- A replaceable seat under a harness clip in a robot arm's cast pocket, so that the clip works on it and not on the casting when the cable tugs.
- Datum: the cable's middle line, where it crosses the clip's middle.
- Clip: for a 25 mm harness, 15 mm wide; it spans from −15 to +26 mm across the cable. Its M6 screw, at +18.5, goes on into the arm.
- The arm offers two M4 threads at +31, 9 mm either side of the clip's middle.
- Machined floor: 60 × 34 mm with 10 mm corners, centred at +9.
- 800 a year, two for each robot. Swinging harness, dust, some spatter.

The clip's span fixes the least length and the two M4 threads fix the far end. The plate therefore runs from −20 to +38 mm and is 32 wide, which supports the whole clip and stays on the machined floor.

It needs its own two screws so that it stays in place when the clip is opened. They lie beyond the clip's ear, with about 1.5 mm between a 7 mm screw head and that ear, so either can be undone alone. The clip's M6 passes through a 6.6 hole.

Sheet 5052 of 3 mm is enough: the plate is clamped flat and only takes pressure and rubbing. It doesn't rust where the clip wears it. Corners of 9 mm follow those of the machined floor and leave nearly 4 mm of metal round the M4 holes. Laser cutting gives outline and holes in one pass.

The part in CadQuery (millimetres):

```python
"""Clip plate. Its origin is straight below the cable's middle, on the arm's machined floor; x runs across the cable, toward the clip's screw."""

import cadquery as cq

CLEAR = {3: 3.4, 4: 4.5, 5: 5.5, 6: 6.6, 8: 9, 16: 18}  # ISO 273 medium, but for M16, which has 17.5 there

HARNESS_D = 25
CLIP_EYE = 6
CLIP_SCREW = HARNESS_D / 2 + CLIP_EYE
CLIP_PLATE, CLIP_PLATE_SHIFT, CLIP_PLATE_SPOTS = (58, 32, 3), 9, [(31, -9), (31, 9)]

result = (
    cq.Workplane("XY")
    .box(*CLIP_PLATE, centered=(True, True, False))
    .edges("|Z")
    .fillet(9)
    .translate((CLIP_PLATE_SHIFT, 0, 0))
    .faces(">Z")
    .workplane(origin=(0, 0, 0))
    .pushPoints([(CLIP_SCREW, 0)])
    .hole(CLEAR[6])
    .pushPoints(CLIP_PLATE_SPOTS)
    .hole(CLEAR[4])
)
```
